A pull on the supply cable of an unearthed cabinet heater must not reach its terminals, so this part grips the cable's sheath just inside the housing; the cable is round, 6 to 9 mm thick. It spans two 7 mm posts, 17 mm apart, with 2.3 mm pilot holes 15.5 mm deep, and between them the cable lies across two ribs, 4.5 mm apart along the cable, whose rounded troughs are 3.75 mm deep measured from the tops of the posts. The cover leaves about 18 mm in front of the posts, the air is at most 60 °C, and the heater is made 20,000 times a year.

Any cable from 6 to 9 mm has to be held by the same part, so I make a bar that rides on the cable and is drawn down by two tapping screws. It is moulded in PA6-GF30 V0, which is stiff and doesn't conduct.

The bar is 24.5 mm long, 7.5 mm wide and 5 mm thick, with 3.2 mm holes 17 mm apart. The screws leave 14 mm between them, enough for the thickest cable.

Underneath, a single rib 1.5 mm wide and 1.2 mm high runs across the cable. It presses midway between the two ribs of the housing, so the sheath is bent slightly and held at three places; a flat bar would rely on friction alone.

On a 9 mm cable the bar stands 9 + 1.2 - 3.75 = 6.5 mm above the posts. Screws 19 mm long then still bite 19 - 5 - 6.5 = 7.5 mm. The top has a shallow round recess.

The model, in OpenSCAD:

```openscad
// Cable clamp.

$fn = 96;

RIB = 1.5;
CLAMP_SPAN = 17;
CLAMP_W = 7;
CLAMP_T = 5;
SMALL_HOLE = 3.2;

RIB_H = 1.2;
POCKET_R = 2.2;
POCKET_DEPTH = 0.6;
eps = 0.01;

// Slot-shaped body, drafted 2 degrees towards the top
module body() {
    r = (CLAMP_W + 0.5) / 2;
    hull()
        for (y = [-CLAMP_SPAN / 2, CLAMP_SPAN / 2])
            translate([0, y, 0])
                cylinder(h = CLAMP_T, r1 = r, r2 = r - CLAMP_T * tan(2));
}

// Round recess in the top face, drafted 5 degrees towards its floor
module pocket() {
    translate([0, 0, CLAMP_T - POCKET_DEPTH])
        cylinder(h = POCKET_DEPTH + eps,
                 r1 = POCKET_R - POCKET_DEPTH * tan(5),
                 r2 = POCKET_R + eps * tan(5));
}

// Rib under the body, drafted 10 degrees downwards and rooted in the body by eps
module rib() {
    root = [RIB + 2 * eps * tan(10), CLAMP_W + 2 * eps * tan(10)];
    tip = [RIB - 2 * RIB_H * tan(10), CLAMP_W - 2 * RIB_H * tan(10)];
    translate([0, 0, eps])
        mirror([0, 0, 1])
            linear_extrude(height = RIB_H + eps,
                           scale = [tip[0] / root[0], tip[1] / root[1]])
                square(root, center = true);
}

module screw_holes() {
    for (y = [-CLAMP_SPAN / 2, CLAMP_SPAN / 2])
        translate([0, y, -eps])
            cylinder(h = CLAMP_T + 2 * eps, d = SMALL_HOLE);
}

difference() {
    union() {
        body();
        rib();
    }
    pocket();
    screw_holes();
}
```
